We need a support for a ring magnet that is held from its front end only, with a shaft spinning through the middle. Take the rear face of the aluminium hub that carries it as zero, rearward positive.

The hub has a 9.0 mm bore from −10.4 to 0. The magnet weighs 81 g, has a 9.6 mm bore and sits from 0 to 30 mm. It is bonded, and a separate pin takes its torque. The shaft is 6 mm in diameter and turns at up to 12,000 rpm; it must never touch. A rotor part begins 31 mm behind the hub face.

Shocks reach 20 g, about 16 N at the middle of the magnet. Temperature runs from −30 to 100 °C. The joint with the hub can't be reached again after assembly. Annual need: 30,000.

A cantilever between a 9.6 mm bore and a 6 mm shaft has to be a thin tube. Drawn 304 tube gives both surfaces almost for free and leaves only the ends to turn.

The outside is 9.5 mm, which leaves 0.05 mm all round for adhesive under the magnet. The bore is 7 mm, 0.5 mm clear of the shaft.

The front 10 mm is turned to 9.03 mm and pressed into the 9.0 mm hub, with a short taper to start it. At 100 °C the aluminium outgrows the stainless steel by about 0.004 mm, so most of the 0.03 mm interference stays. The small step up to 9.5 mm stops on the hub's face and sets the depth.

The spigot is the weakest section: 16 N × 15 mm / 46 mm³ = 5 MPa. The tube ends flush with the magnet, 1 mm short of the rotor.

The part in build123d (millimetres):

```python
"""Magnet tube. The hub's rear face is at z = 15, and z rises toward the rear."""

from build123d import *

LEAD_IN = 0.3
MAGNET_Z = 15
MAGNET_L = 30
TUBE_D, TUBE_BORE, TUBE_SEAT, TUBE_Z, TUBE_PRESS = 9.5, 7, 9, 5, 0.03


def half_section(*corners):
    """The sketch of a round piece, from its (radius, z) corners."""
    with BuildSketch(Plane.XZ) as section:
        with BuildLine():
            Polyline(*corners, close=True)
        make_face()
    return section.sketch


c, seat, r, end = LEAD_IN, (TUBE_SEAT + TUBE_PRESS) / 2, TUBE_D / 2, MAGNET_Z + MAGNET_L
with BuildPart() as tube:
    revolve(half_section((TUBE_BORE / 2, TUBE_Z), (seat - c, TUBE_Z), (seat, TUBE_Z + 2 * c), (seat, MAGNET_Z), (r, MAGNET_Z),
                         (r, end - c), (r - c, end), (TUBE_BORE / 2, end)), Axis.Z)

result = tube.part
```
